The hub frames a 68 g folding drone. Sizes in mm from centre line and floor.
- Four arms on the diagonals: pivots 21.5 out, 64.8 high; roots 10 wide, radius 4.55. They swing 81° down. Stop shoulders lie 2.6 to 4.55 behind the pivot, level with it when open; shut, a heel 4.2 behind and 2.4 below it.
- Pivot screws 1.7 x 15, last 3.5 threaded, heads 3.2.
- Behind each root, at pivot height: a 2.4 square plunger and its spring, 5.2 to 10.3 N, under a common retainer. It bears on a cam on the root, 2.2 thick and reaching 6.25 from the pivot, and so presses the arm onto either stop.
- Circuit board, underside 67.3 high; 1.4 screws from below at (±15.6, 0) and (0, ±16.3).
- Cover: 45 square, 52 over the diagonals, inner radius 43 about height 33.
- Lower body: hexagon 16 across flats, top 43.4 high; spigot 13.8 x 2; 1.4 screws at (±4.3, 0).
- Leads: two of 0.7 per arm; six down the middle.

Lift is 0.28 N, 40 outside each pivot. 50,000 a year.

Bays, guides and screw seats in one piece mean injection moulding, and ABS is tough enough at 1 mm walls. The mould opens along the column, and four slides form the pivot holes.

Each bay is 10.3 mm wide at its floor, at least 0.15 mm clear of the root on either side. Two ledges inside it take the open arm's shoulders: the lift, 0.28 N x 40 mm, and the plunger on its cam, 5.2 N x 3 mm, together give 26.8 N mm, which over a lever of about 3.7 mm is 7.2 N. Their undersides slope to meet the heel when the arm is shut.

The near cheek has a 1.9 mm clearance hole and the far one a 1.35 mm pilot, so the screw's plain shank carries the arm. A 2.7 mm trough guides each plunger. Webs 1.2 mm thick tie the hinges to the hexagonal column, which runs down to 43.4 mm. At its foot a socket takes the spigot, and a deck carries two screw bosses beside a 5 x 11.4 mm duct for the leads.

The model, in build123d:

```python
"""Hub."""

import functools
import math
from build123d import *

WALL = 1
DRAFT, RIB_DRAFT = 1.0, 0.6
GAP = 0.1
BALL_R, BALL_Z = 44, 33
ARM_ANGLES = (-45, 45, 135, 225)  # front right, rear right, rear left, front left
SCREW_PILOT = 1.1
SCREW_CLEAR = 1.6
SCREW_WELL = 3.0
BOSS_D = 3.1
SHORT_L = 4
PIVOT_L = 15
PIVOT_PILOT = 1.35
PIVOT_BORE = 1.9
PIVOT_SEAT, PIVOT_WELL = 6.3, 3.8
HINGE_X, HINGE_Z, FOLD = 21.5, 64.8, 81
KNUCKLE_W = 10
CHEEK_T = 1.55
LEDGE_R = 2.9
HEEL = (1.72, -4.5)  # meets the ledge from below when the ball is shut
CAM_FLANK_R = 3.8
CAM_OFFSET, CAM_LEAN = 2.7, 58  # the centre of the first flank, from the hinge and from the plunger's line
PLUNGER_W = 2.4
PLUNGER_L = 5.2
PLUNGER_PLAY = 0.3
SPRING_FITTED = 7.6
TROUGH_X, TROUGH_END, TROUGH_W = 8.15, 15.2, PLUNGER_W + PLUNGER_PLAY
EAR_X = 9.5
EAR_L = 1.5
RETAINER_Z = HINGE_Z + TROUGH_W / 2


def polar(radius, angle):
    return radius * math.cos(math.radians(angle)), radius * math.sin(math.radians(angle))


def on_flank(fold, radius):
    """How far from the hinge a circle on the plunger's line lies when it touches the cam's first flank; from inside, if its radius is negative."""
    along, aside = polar(CAM_OFFSET, CAM_LEAN - fold)
    return along + math.sqrt((CAM_FLANK_R + radius) ** 2 - aside**2)


NOSE_R = PLUNGER_W / 2
CAM_REST = on_flank(0, NOSE_R) - NOSE_R
PLUNGER_X = HINGE_X - CAM_REST - PLUNGER_L
SPRING_X = PLUNGER_X - SPRING_FITTED


def swung(point, angle):
    """Where a point (x, z), given from the hinge, lies once the arm has folded by angle."""
    c, s = math.cos(math.radians(angle)), math.sin(math.radians(angle))
    return point[0] * c + point[1] * s, point[1] * c - point[0] * s


BALL_CENTRE = Vector(0, 0, BALL_Z)
HUB_HALF, HUB_NOSE, NOSE_DRAFT, HUB_EDGE_Z, HUB_TOP_Z = 22.5, 26, 6, 64.7, 68
HUB_FLOOR_Z, HUB_FLOOR_HALF = 62.4, 17.5
LOBE_X, LOBE_Z, LOBE_R = 22.1, 63.7, 3.4
BAY_X, BAY_W = 16.4, 10.3
WEB_Y, WEB_Z = 5.3, 66.9  # webs that tie each hinge to the column
NOTCH_X = 19.3
LEAD_Y, LEAD_SLOT = 2.95, 1.0
COLUMN_A, COLUMN_SEAM = 8, 43.4  # half the width across flats
COLUMN_SCREW_X, SPIGOT_H, DUCT_W, DUCT_L = 4.3, 2, 5, 11.4
DECK_Z = COLUMN_SEAM + SPIGOT_H
CAP_SCREW_X, COVER_SCREW_Y, HUB_SEAT_Z = 15.6, 16.3, 65.3
FLIGHT_Z = 67.3
BOARD_T = 0.8
RIDGE_BLEND = 0.8
HINGE_PLANE = Plane((HINGE_X, 0, HINGE_Z), x_dir=(1, 0, 0), z_dir=(0, -1, 0))


def outline(corners):
    """A polygon; a corner's third number is its radius."""
    area = sum(a[0] * b[1] - a[1] * b[0] for a, b in zip(corners, corners[1:] + corners[:1]))
    with BuildSketch() as sketch:
        Polygon(*[c[:2] for c in (corners if area > 0 else corners[::-1])], align=None)
        for x, y, *radius in corners:
            if radius:
                fillet(sketch.vertices().sort_by_distance((x, y, 0))[0], radius[0])
    return sketch.sketch


def oblong(x0, x1, width, y=0):
    return outline([(x0, y - width / 2), (x1, y - width / 2), (x1, y + width / 2), (x0, y + width / 2)])


def hexagon(apothem, turn=0, x=0, radius=None):
    corners = [polar(apothem / math.cos(math.radians(30)), turn + 60 * k) for k in range(6)]
    return outline([(x + a, b, radius) if radius else (x + a, b) for a, b in corners])


def square(half, turn=0):
    return outline([polar(half * math.sqrt(2), turn + 45 + 90 * k) for k in range(4)])


def prism(sketch, z0, z1, angle=0, true_at=None):
    """The sketch from z0 up to z1, narrowing upward by angle, and at its true size at z0 or true_at."""
    with BuildPart() as body:
        extrude(Pos(0, 0, z0) * sketch, z1 - z0, dir=(0, 0, 1))
        if angle:
            sides = [f for f in body.faces() if abs(f.normal_at().Z) < 0.5]
            draft(sides, Plane.XY.offset(z0 if true_at is None else true_at), angle)
    return body.part


def post(x, y, d, z0, z1, angle=0):
    """A round boss or core pin, d across at z0 and narrowing toward z1 by angle."""
    plane = Plane((x, y, z0), x_dir=(0.6, 0.8, 0), z_dir=(0, 0, 1 if z1 > z0 else -1))
    if angle:
        return Solid.make_cone(d / 2, d / 2 - abs(z1 - z0) * math.tan(math.radians(angle)), abs(z1 - z0), plane)
    return Solid.make_cylinder(d / 2, abs(z1 - z0), plane)


def along_hinge(d, y0, y1):
    return Solid.make_cylinder(d / 2, y1 - y0, Plane((HINGE_X, y0, HINGE_Z), x_dir=(0, 0, 1), z_dir=(0, 1, 0)))


def ball(radius, centre):
    return Solid.make_sphere(radius, Plane(centre, x_dir=(0, 0, -1), z_dir=(0, 1, 0)))


def across(sketch, width, plane=Plane.XZ):
    """A side view, drawn out to width."""
    with BuildPart() as body:
        extrude(plane * sketch, width / 2, both=True)
    return body.part


def turned(shape, angles):
    return [Rot(0, 0, a) * shape for a in angles]


def frustums(*levels, shape=hexagon):
    with BuildPart() as body:
        loft([Pos(0, 0, z) * shape(a) for a, z in levels], ruled=True)
    return body.part


HUB_SCREWS = [(CAP_SCREW_X, 0), (-CAP_SCREW_X, 0), (0, COVER_SCREW_Y), (0, -COVER_SCREW_Y)]


def hub_plan(inset=0):
    """The hub's four sides and four noses, which narrow downward."""
    with BuildPart() as body:
        add(prism(square(HUB_HALF - inset), 58, 78, -DRAFT, HUB_TOP_Z))
        add(prism(square(HUB_NOSE - inset, 45), 57, 79, -NOSE_DRAFT, HUB_TOP_Z - inset / WALL), mode=Mode.INTERSECT)
    return body.part


def hub_tray(inset=0):
    """All that lies above the hub's underside."""
    rise = (HUB_EDGE_Z - HUB_FLOOR_Z) / (HUB_HALF - HUB_FLOOR_HALF)
    edge = HUB_HALF + 2
    return frustums((HUB_FLOOR_HALF - inset / 2, HUB_FLOOR_Z + inset), (edge - inset / 2, HUB_FLOOR_Z + inset + rise * (edge - HUB_FLOOR_HALF)), (edge, 80), shape=square)


def lobe():
    """The rounded cheeks that hang under a hinge."""
    with BuildSketch() as side:
        with Locations((LOBE_X, LOBE_Z)):
            Circle(LOBE_R)
        add(outline([(LOBE_X - LOBE_R, LOBE_Z), (LOBE_X + LOBE_R, LOBE_Z), (HUB_NOSE + 0.5, HUB_TOP_Z), (LOBE_X - LOBE_R - 0.1, HUB_TOP_Z)]))
    return across(side.sketch, 28)


def hub_bay():
    """Room for a knuckle above the hub's floor, between the two stop ledges."""
    with BuildPart() as ledges:
        add(prism(oblong(10, HINGE_X, BAY_W + 2), HUB_FLOOR_Z - 1, HINGE_Z))
        add([along_hinge(2 * LEDGE_R, -8, 8), prism(oblong(9, 30, KNUCKLE_W - 2 * CHEEK_T + 0.1), 60, 66)], mode=Mode.SUBTRACT)
    with BuildPart() as bay:
        add(prism(oblong(BAY_X, 32, BAY_W), HUB_FLOOR_Z, 79, -RIB_DRAFT))
        add(ledges.part, mode=Mode.SUBTRACT)
        add(prism(oblong(TROUGH_END, BAY_X + 1, TROUGH_W), HUB_FLOOR_Z, HINGE_Z - TROUGH_W / 2))  # lets the cam pass
    return bay.part


def under_bay():
    """Room for a knuckle below the ledges, whose undersides slope as the heel does when the ball is shut."""
    tip, root = swung(HEEL, FOLD), swung((HEEL[0], 0), FOLD)
    floor = HUB_FLOOR_Z - HINGE_Z
    side = outline([(BAY_X - HINGE_X, -7), (10, -7), (10, root[1]), root, tip, (BAY_X - HINGE_X, floor)])
    return across(side, BAY_W, HINGE_PLANE)


def trough():
    """Guides a detent's plunger and spring; the retainer lies in its top, on two notches."""
    return (prism(oblong(SPRING_X, BAY_X + 1, TROUGH_W), HINGE_Z - TROUGH_W / 2, 79, -RIB_DRAFT)
            + prism(oblong(EAR_X - GAP, EAR_X + EAR_L + GAP, 2 * LEAD_Y), RETAINER_Z, 79, -RIB_DRAFT))


def pivot_holes(end=16):
    """Well and clearance hole in the one cheek; pilot hole in the other, pointed to keep its wall."""
    tip = PIVOT_SEAT - PIVOT_L - GAP
    point = Pos(HINGE_X, 0, HINGE_Z) * Rot(-90, 0, 0) * post(0, 0, PIVOT_PILOT, tip, tip - 0.4, 45)
    return [along_hinge(PIVOT_WELL, PIVOT_SEAT, end) + along_hinge(PIVOT_BORE, 4, PIVOT_SEAT), along_hinge(PIVOT_PILOT, tip, -4) + point]


def pivot_boss(d, y0, y1):
    with BuildSketch() as side:
        Circle(d / 2)
        add(outline([(-d / 2, 0), (-d / 2 - 0.1, -5), (d / 2 + 0.1, -5), (d / 2, 0)]))
    return Pos(0, (y0 + y1) / 2, 0) * across(side.sketch, y1 - y0, HINGE_PLANE)


def column_bore():
    return prism(hexagon(COLUMN_A - WALL), DECK_Z + WALL, WEB_Z + 0.05, -RIB_DRAFT)


def duct():
    return Rot(0, 0, 90) * oblong(-DUCT_L / 2, DUCT_L / 2, DUCT_W)


@functools.cache
def make_hub():
    wall_x = BAY_X - WALL - 0.1
    guide = 2 * LEAD_Y - LEAD_SLOT
    with BuildPart() as station:  # what stands inside the hub at each hinge
        add(prism(oblong(wall_x, 32, BAY_W + 2 * WALL + 0.3), 60, FLIGHT_Z + BOARD_T, RIB_DRAFT, FLIGHT_Z + BOARD_T))
        add(prism(oblong(NOTCH_X - 1, 32, BAY_W + 2 * WALL + 0.3), 60, 78, RIB_DRAFT, FLIGHT_Z + BOARD_T))
        add(prism(oblong(TROUGH_X, BAY_X, guide), 60, FLIGHT_Z, RIB_DRAFT, FLIGHT_Z))
        add([pivot_boss(PIVOT_WELL + 2 * WALL, 5.5, 16), pivot_boss(PIVOT_PILOT + 2 * WALL + 0.2, -14, -5.5)])
        for side in (1, -1):
            add(prism(oblong(3, BAY_X, WALL + 0.2, side * WEB_Y), 60, WEB_Z, RIB_DRAFT, WEB_Z))
            add(prism(oblong(wall_x - 1, BAY_X + 0.1, LEAD_SLOT, side * LEAD_Y), 59, 79, -RIB_DRAFT, HUB_FLOOR_Z), mode=Mode.SUBTRACT)
    with BuildPart() as room:
        add(hub_plan(WALL))
        add(hub_tray(WALL), mode=Mode.INTERSECT)
        add(turned(station.part, ARM_ANGLES), mode=Mode.SUBTRACT)
        add(prism(hexagon(COLUMN_A + 0.4), 60, WEB_Z, RIB_DRAFT, WEB_Z), mode=Mode.SUBTRACT)
        add([post(x, y, SCREW_WELL + 2 * WALL + 0.2, 61, FLIGHT_Z, DRAFT) for x, y in HUB_SCREWS], mode=Mode.SUBTRACT)
    with BuildPart() as hub:
        add(hub_tray())
        add(turned(lobe(), ARM_ANGLES))
        add(hub_plan(), mode=Mode.INTERSECT)
        add(ball(BALL_R - WALL, BALL_CENTRE), mode=Mode.INTERSECT)
        add(prism(hexagon(COLUMN_A, radius=RIDGE_BLEND), COLUMN_SEAM, HUB_FLOOR_Z + 0.4, -RIB_DRAFT))
        add([room.part, column_bore()], mode=Mode.SUBTRACT)
        # The column's foot: a socket for the flared body, and a deck with two bosses and the leads' duct
        add([prism(hexagon(COLUMN_A - WALL), COLUMN_SEAM - 1, DECK_Z), prism(duct(), COLUMN_SEAM, DECK_Z + 2)], mode=Mode.SUBTRACT)
        add([post(side * COLUMN_SCREW_X, 0, BOSS_D + 0.2, DECK_Z + WALL, DECK_Z + SHORT_L - 0.4, DRAFT) for side in (1, -1)])
        for cut in (hub_bay(), under_bay(), trough(), *pivot_holes()):
            add(turned(cut, ARM_ANGLES), mode=Mode.SUBTRACT)
        for x, y in HUB_SCREWS:
            add([post(x, y, SCREW_WELL, 61, HUB_SEAT_Z), post(x, y, SCREW_CLEAR, 61, FLIGHT_Z + 1)], mode=Mode.SUBTRACT)
        for side in (1, -1):
            add(post(side * COLUMN_SCREW_X, 0, SCREW_PILOT, COLUMN_SEAM, DECK_Z + SHORT_L), mode=Mode.SUBTRACT)
    return hub.part


result = make_hub()
```
